Job: touch, lift and place electronic parts of up to 1 g, as small as 1.6 × 0.8 mm, by vacuum of -0.8 bar drawn through the piece itself. It slides 2 mm in a nozzle and must land softly, so keep it under 1 g.

Datum is its rear end; all positions are with the tip fully out. The guide bore is Ø3 and ends at 10.8. A fixed Ø1.5 pin crosses that bore at 2.2. It has to stop the stroke both ways and, with the tip out, leave no turning play. A plastic collar, bore Ø2.2 and 1.6 long, will be moulded on from 16.0. Through it a spring pushes forward with 1.0 to 1.5 N, while the vacuum pulls back with 0.57 N. The tip ends at 24.2.

A crash can press on the tip with 10 N. The piece slides on every pick, two shifts a day, without oil.

Dry sliding on every pick asks for a hard surface, so the plunger is turned in stainless steel 420, slotted, hardened and ground to Ø2.98.

The tip is Ø1.0 with a 0.6 mm bore, which a part 0.8 mm wide still covers if it's picked within 0.1 mm of centre. It holds 0.283 mm² × 0.08 N/mm² = 0.0226 N, over twice the weight of 1 g. Sideways it holds less: with friction of 0.3, a full gram slips above 0.3 × (0.0226 - 0.0098) N / 0.001 kg = 3.8 m/s², so heavy parts must travel slowly or take a wider nozzle. A 10 N crash puts 20 MPa on its ring.

Behind the tip the bore widens to 1.4 and then 2.2 mm, which saves mass and lets air past the pin: 0.78 mm² stays open there.

The slot is 1.65 mm wide, so it runs free on the pin. Its rear end is a 90° vee. The spring, stronger than the vacuum, draws the vee onto the pin and takes out the turning play. The flat front end stops the stroke after 2 mm.

A Ø2.2 neck between two shoulders holds the collar. From there a cone runs from Ø2.6 down to the tip.

The part in build123d (millimetres):

```python
"""Plunger."""

import math
from build123d import *

SLIP = 0.02  # comes off every made diameter that slides into an H7 bore
SEAT_AT = 33.5
COLLAR_AT = 49.5
TIP_AT = 57.7
EDGE = 0.2
DRILL_POINT = 118
GUIDE_PIN_D = 1.5
GUIDE_PIN_Z = 2.2
PLUNGER_D = 3
STROKE = 2
PLUNGER_TAIL = 2.2  # behind the guide pin
SLOT_W, SLOT_R = 1.65, 0.5  # runs free on the guide pin, also where slot and pin lie off the axis
SLOT_VEE = 90  # the spring draws this end of the slot onto the pin, so the tip can't turn while it carries a part
PLUNGER_AT = SEAT_AT + GUIDE_PIN_Z - PLUNGER_TAIL
PLUNGER_L = TIP_AT - PLUNGER_AT
NECK_D = 2.2
CONE_D, TIP_D, TIP_L, TIP_BORE = 2.6, 1, 0.8, 0.6
PLUNGER_BORES = ((2.2, 7), (1.4, 18))  # diameter and depth
COLLAR_L = 1.6


def tan(degrees):
    return math.tan(math.radians(degrees))


def point_length(diameter):
    """Height of the cone that a drill leaves."""
    return diameter / 2 / tan(DRILL_POINT / 2)


def half_section(*corners):
    """The section of a round piece through corners (diameter, z)."""
    with BuildSketch(Plane.XZ) as section:
        with BuildLine():
            Polyline([(d / 2, z) for d, z in corners], close=True)
        make_face()
    return section.sketch


def plunger_outside():
    """Corners (diameter, z) from the rear end to the tip."""
    shank, neck = PLUNGER_D - SLIP, COLLAR_AT - PLUNGER_AT
    return [(shank - 2 * EDGE, 0), (shank, EDGE), (shank, neck), (NECK_D, neck), (NECK_D, neck + COLLAR_L), (CONE_D, neck + COLLAR_L),
            (TIP_D, PLUNGER_L - TIP_L), (TIP_D, PLUNGER_L)]


def guide_slot_corners(inset=0):
    """Corners (x, z) of the slot for the guide pin, from the point of its vee, with every side moved in by inset."""
    half, pin = SLOT_W / 2 - inset, GUIDE_PIN_D / 2 - inset
    point = PLUNGER_TAIL - pin / math.sin(math.radians(SLOT_VEE / 2))
    flank, end = point + half / tan(SLOT_VEE / 2), PLUNGER_TAIL + STROKE + pin
    return [(0, point), (-half, flank), (-half, end), (half, end), (half, flank)]


(wide, wide_l), (narrow, narrow_l) = PLUNGER_BORES
with BuildPart() as plunger:
    revolve(half_section(*plunger_outside(), (TIP_BORE, PLUNGER_L), (TIP_BORE, narrow_l + point_length(narrow - TIP_BORE)), (narrow, narrow_l),
                         (narrow, wide_l + point_length(wide - narrow)), (wide, wide_l), (wide, 0)), Axis.Z)
    with BuildSketch(Plane.XZ) as slot:  # the guide pin ends the stroke at both ends of this slot
        Polygon(*guide_slot_corners(), align=None)
        fillet(slot.vertices(), SLOT_R)
    extrude(amount=PLUNGER_D, both=True, mode=Mode.SUBTRACT)

result = plunger.part
```
